The flight controller of a spraying drone sits in an open cast tub at the nose. Give the tub a weatherproof lid that a dealer can take off with one key.

Distances run back from the tub's front edge. The rim is 137 mm to either side of the centreline at the front and widens along slanted corners to 202 mm. At 106 mm back it steps in to 160 mm, and it ends at 124 mm. A foam gasket 4 mm wide lies on it. Four M4 pillars end level with the squeezed gasket, at (20, ±110) and (98, ±72) mm. Frame rails run outside the 160 mm sides, 20 mm below the rim. The tank stands 128 mm back and rises well above the tub. Cables loop up to about 10 mm over the rim. Sun, spray and rinsing are daily; 2,000 a year.

This is a lid with a continuous edge, so I keep it one shell without openings except for the screws. ASA stands the sun, and injection moulding gives 2.5 mm walls with the screw wells included.

The edge follows the tub's front and slanted corners. Near the tank the cover reaches out past the 160 mm sides to about 198 mm, where there is no rim to stand on. There, a 2 mm inner wall follows the stepped rim and presses on the gasket.

The four screws sit in 9 mm wells, and their 2.5 mm floors rest on the pillars. The pillars therefore set the squeeze, however hard the screws are tightened. The wells are open above, and rinsing water that stands there would seep past bare screws through the 4.5 mm holes in their floors into the tub. I therefore put a rubber-faced M4 sealing washer, 8 mm across, under each screw head, rubber down; it fits the 9 mm well, covers the hole and leaves the squeeze to the pillars. The sides lean inward by 17°, which releases easily from the mould and keeps the upper part away from the tank. The roof is an arch of 220 mm radius, falling towards the front, so water runs off.

The part in CadQuery (millimetres):

```python
"""Nose cover. x points forward: the tub's front edge is at x = 350, so a place d mm back from it has x = 350 - d.
The rim is at z = 572, and the cover's edge at z = 573.4, on the squeezed gasket."""

import math
import cadquery as cq


def tan(degrees):
    return math.tan(math.radians(degrees))


Y = cq.Vector(0, 1, 0)
Z = cq.Vector(0, 0, 1)
SIDES = (-1, 1)
RIM_Z = 572
SIDE_Y = 160
END_X = 350
NOSE_X = 226
LOBE_X = 244
COVER_WALL, COVER_EDGE = 2.5, 12
FOAM_GAP = 1.4
COVER_Z = RIM_Z + FOAM_GAP
COVER_CORNER = (END_X, 137)
NOSE_COVER = [(NOSE_X, 234, 31), (*COVER_CORNER, 22)]
NOSE_ROOF = ((NOSE_X, 664), (END_X, 599), 220, 17)
NOSE_COVER_SCREWS = [(x, y * s) for x, y in ((252, 72), (330, 110)) for s in SIDES]


def rect(x0, x1, y0, y1, radius):
    return [(x0, y0, radius), (x1, y0, radius), (x1, y1, radius), (x0, y1, radius)]


def both_sides(half):
    """The corners of one side, then their mirror images across y = 0."""
    return [*half, *[(x, -y, r) for x, y, r in reversed(half)]]


def outline(corners, z, inset=0):
    """A wire at height z through convex corners (x, y, radius), rounded, with each side moved inward by inset."""
    points = [cq.Vector(x, y) for x, y, _ in corners]
    hand = math.copysign(1, sum(a.cross(b).z for a, b in zip(points, points[1:] + points[:1])))
    turns = []
    for k, (corner, point) in enumerate(zip(corners, points)):
        before = (point - points[k - 1]).normalized()
        after = (points[(k + 1) % len(points)] - point).normalized()
        point = point + Z.cross(before + after) * (hand * inset / (1 + before.dot(after)))
        r = corner[2] - inset
        half = before.getAngle(after) / 2
        turns.append((
            point - before * (r * math.tan(half)),
            point + (after - before).normalized() * (r / math.cos(half) - r),
            point + after * (r * math.tan(half)),
        ))
    last = turns[-1][-1]
    wire = cq.Workplane("XY", origin=(0, 0, z)).moveTo(last.x, last.y)
    for start, middle, end in turns:
        wire = wire.lineTo(start.x, start.y).threePointArc((middle.x, middle.y), (end.x, end.y))
    return wire.close().val()


def pad(corners, z0, z1, draft, inset=0):
    """A solid on an outline from z0 to z1; draft narrows it on the way."""
    sections = [outline(corners, z0, inset), outline(corners, z1, inset + (z1 - z0) * tan(draft))]
    return cq.Workplane(obj=cq.Solid.makeLoft(sections, True))


def flared(x, y, z, d, length=110, draft=1):
    """A round boss upward from a point; draft widens it on the way."""
    return cq.Workplane(obj=cq.Solid.makeCone(d / 2, d / 2 + length * tan(draft), length, cq.Vector(x, y, z), Z))


def dome(half, roof, inset):
    """A cover's body, or with inset the room inside it: leaning sides under an arched roof."""
    (x0, z0), (x1, z1), radius, lean = roof
    chord = cq.Vector(x1 - x0, 0, z1 - z0)
    centre = cq.Vector(x0, 300, z0) + chord * 0.5 + Y.cross(chord).normalized() * math.sqrt(radius**2 - chord.Length**2 / 4)
    above = [(x, y, max(r, 100 * tan(lean) + COVER_EDGE + 2)) for x, y, r in half]
    sections = [outline(both_sides(plan), COVER_Z + h, inset + h * tan(lean)) for plan, h in ((half, 0), (above, 100))]
    arch = cq.Workplane("XZ", origin=centre.toTuple()).circle(radius - inset).extrude(600)
    return (
        cq.Workplane(obj=cq.Solid.makeLoft(sections, True))
        .intersect(arch)
        .edges()
        .filter(lambda e: e.BoundingBox().zmin > COVER_Z + 1)
        .fillet(COVER_EDGE - inset)
    )


top, floor = COVER_Z + 100, COVER_Z + COVER_WALL

room = dome(NOSE_COVER, NOSE_ROOF, COVER_WALL)
for s in SIDES:
    over_rail = rect(0, LOBE_X + 1, s * (SIDE_Y - 1), s * 250, 8)
    wall = pad(over_rail, COVER_Z, top, -0.55, inset=-2).cut(pad(over_rail, COVER_Z, top, 0.55))
    room = room.cut(wall)
for x, y in NOSE_COVER_SCREWS:
    room = room.cut(flared(x, y, COVER_Z, 13))

hood = dome(NOSE_COVER, NOSE_ROOF, 0).cut(room)
for x, y in NOSE_COVER_SCREWS:
    hood = hood.cut(flared(x, y, floor, 9))  # takes the screw's head on a rubber-faced sealing washer, 8 mm across
    hood = hood.cut(cq.Workplane("XY", origin=(x, y, COVER_Z)).circle(4.5 / 2).extrude(COVER_WALL))

result = hood
```
